The open outer side of a pool robot's track wheel has to be closed, and the same piece must keep the track from walking off outward. Measured from the end face of the wheel's rim, which is 65.8 mm in inner and 68.4 mm in outer radius, the track's inner teeth end 0.3 mm inboard and reach from radius 69 to 72, the track's band round them has its inner face at radius 72 and runs on to 3 mm outboard, the axle's screw head rises 0.4 mm outboard, and the wheel's web lies between 22 and 25 mm inboard, with four windows at 90° that run from radius 17.9 to 22.1 and are 9.6 mm wide. Turning on dry ground can push the track outward with about 20 N; dealers must be able to take the piece off and refit it, it lies in the sun, and 400,000 a year are needed.

With the web's windows on offer, the cover can snap on without screws. I mould it in ASA, which keeps its surface in the sun, as a shallow dish 6 mm high with a 2.4 mm face that clears the screw head.

Its edge is 71.6 mm in radius, so it overlaps the track's teeth by 2.6 mm and guides them. A short collar of 65.4 mm radius centres it inside the rim.

Four hooks, 9 mm wide, reach down through the windows and catch 0.8 mm behind the web. About 20 mm of each hook bends, so the strain is 3 x 2.3 x 0.8 / (2 x 20²) = 0.7 %, which ASA takes repeatedly. The catches are sloped, so the cover can be prised off. Whether they hold 20 N at one point of the rim is to be tested. Each catch needs its own slide in the mould.

CAD program (CadQuery, mm):

```python
"""Wheel cover. z = 0 lies on the wheel's rim; four hooks catch behind its web, on ramps that let it be prised off."""

from math import radians, tan
import cadquery as cq

SLIM = tan(radians(0.6))  # draft of the hooks' sides
WHEEL_W = 33
RIM_R = 68.7
RIM_T = 3.2
COVER_R, COVER_FLAT_R, COVER_H, COVER_T = 71.6, 57.3, 6, 2.4
HOOK_R, HOOK_W, HOOK_T, BARB = 22, 9, 2.2, 0.8
GEAR_W = 8

catch = GEAR_W - WHEEL_W
rim = RIM_R - RIM_T - 0.1
cover = (
    cq.Workplane("XZ")
    .polyline([
        (0, COVER_H), (COVER_FLAT_R - 0.2, COVER_H), (COVER_FLAT_R, COVER_H - 0.6), (COVER_R, 3), (COVER_R, 0),
        (rim, 0), (rim, -2.5), (rim - 1.8, -2.5), (rim - 2, 1.8),
        (COVER_FLAT_R - 4, COVER_H - COVER_T), (0, COVER_H - COVER_T),
    ])
    .close()
    .revolve(360, (0, 0, 0), (0, 1, 0))
    .edges(cq.selectors.RadiusNthSelector(-1))
    .edges(">Z")
    .fillet(1.5)
)

# the hook's side profile, narrowed toward its tip
root = HOOK_W / 2 + 0.2
tip = root - SLIM * (8 - catch)
sides = (
    cq.Workplane("XZ")
    .polyline([(-root, 4), (root, 4), (tip, catch - 4), (-tip, catch - 4)])
    .close()
    .extrude(HOOK_W, both=True)
)
hook = (
    cq.Workplane("YZ")
    .polyline([
        (BARB + 0.3, 4), (BARB + 0.2, -3), (0.25, -5), (0, catch),
        (BARB + 0.1, catch - 0.6), (BARB + 0.1, catch - 1.1),
        (-0.6, catch - 3.5), (0.4 - HOOK_T, catch - 3.5), (-HOOK_T, 4),
    ])
    .close()
    .extrude(HOOK_W, both=True)
    .intersect(sides)
    .translate((0, HOOK_R, 0))
)
for angle in (0, 90, 180, 270):
    cover = cover.union(hook.rotate((0, 0, 0), (0, 0, 1), angle))

result = cover
```
